A small servo motor drives a robot's wrist through a toothed belt, and we need the piece that mounts the motor and lets the fitter set the belt. 300 a year.

Datum: the motor's shaft, x along the belt. The motor has a 60 mm square flange, a 50 mm pilot 3 mm high, and four 4.5 mm holes on a 70 mm circle at 45°. Its screws can only go in from behind the flange.

The motor hangs into a casting through an opening 68 mm wide in y. The casting's flat face has four M5 threads at x = ±24 and y = ±42 mm. The belt pulley's 51 mm flange starts 12 mm above the motor's flange, with a 33 mm hub below it.

The belt needs 2 mm of motor travel either way. The motor gives up to 1.7 N m. The space is dry and closed.

A flat plate does all of this, so I laser cut it from 4 mm mild steel and zinc plate it.

It measures 72 mm along the belt and 98 mm across it, and so rests on both sides of the 68 mm opening. The motor hangs beneath. Its screws come from behind the flange, so the plate itself has the four M4 threads. Steel 4 mm thick gives them nearly six turns.

The centre hole is 50.3 mm. It locates the motor's 3 mm pilot. The pulley's hub starts level with the plate's top and turns clear of it. The plate's top is 8 mm below the pulley's flange.

At the casting's threads are four slots, 5.5 mm wide and lengthened by 4 mm along the belt. They give the 2 mm either way. The fitter slides the motor until the belt is tight, and then locks the four M5 screws.

CAD program (FreeCAD, mm):

```python
"""Bend motor plate."""

import math
import FreeCAD as App
import Part
from FreeCAD import Vector

CLEAR = {3: 3.4, 4: 4.5, 5: 5.5, 6: 6.6, 8: 9, 10: 11}
BELT_MOTOR = {"pilot": 50, "pcd": 70, "screw": 4}
MOTOR_PLATE_T, SLOT_TRAVEL = 4, 4
BEND_PLATE = (72, 98)
BEND_SLOTS = (48, 84)


def polar(r, angle):
    return r * math.cos(math.radians(angle)), r * math.sin(math.radians(angle))


def circle(pcd, count, start=0):
    return [polar(pcd / 2, start + 360 * k / count) for k in range(count)]


def motor_holes(motor):
    return circle(motor["pcd"], 4, 45)


def rounded_box(x0, x1, y0, y1, r, height):
    box = Part.makeBox(x1 - x0, y1 - y0, height, Vector(x0, y0, 0))
    corners = [e for e in box.Edges if e.BoundBox.ZLength > height / 2]
    return box.makeFillet(r, corners)


def slot(x, y, travel, d, height):
    a, r = travel / 2, d / 2
    wire = Part.Wire([
        Part.LineSegment(Vector(x - a, y - r, 0), Vector(x + a, y - r, 0)).toShape(),
        Part.Arc(Vector(x + a, y - r, 0), Vector(x + a + r, y, 0), Vector(x + a, y + r, 0)).toShape(),
        Part.LineSegment(Vector(x + a, y + r, 0), Vector(x - a, y + r, 0)).toShape(),
        Part.Arc(Vector(x - a, y + r, 0), Vector(x - a - r, y, 0), Vector(x - a, y - r, 0)).toShape(),
    ])
    return Part.Face(wire).extrude(Vector(0, 0, height))


(w, h), (x, y) = BEND_PLATE, BEND_SLOTS
motor = BELT_MOTOR

plate = rounded_box(-w / 2, w / 2, -h / 2, h / 2, 5, MOTOR_PLATE_T)

# The motor's pilot at the origin, and slots along the belt.
cuts = [Part.makeCylinder(motor["pilot"] / 2 + 0.15, MOTOR_PLATE_T)]
cuts += [slot(a * x / 2, b * y / 2, SLOT_TRAVEL, CLEAR[5], MOTOR_PLATE_T) for a in (1, -1) for b in (1, -1)]
cuts += [Part.makeCylinder(motor["screw"] / 2, MOTOR_PLATE_T, Vector(*p, 0)) for p in motor_holes(motor)]

result = plate.cut(cuts)
Part.show(result)
```
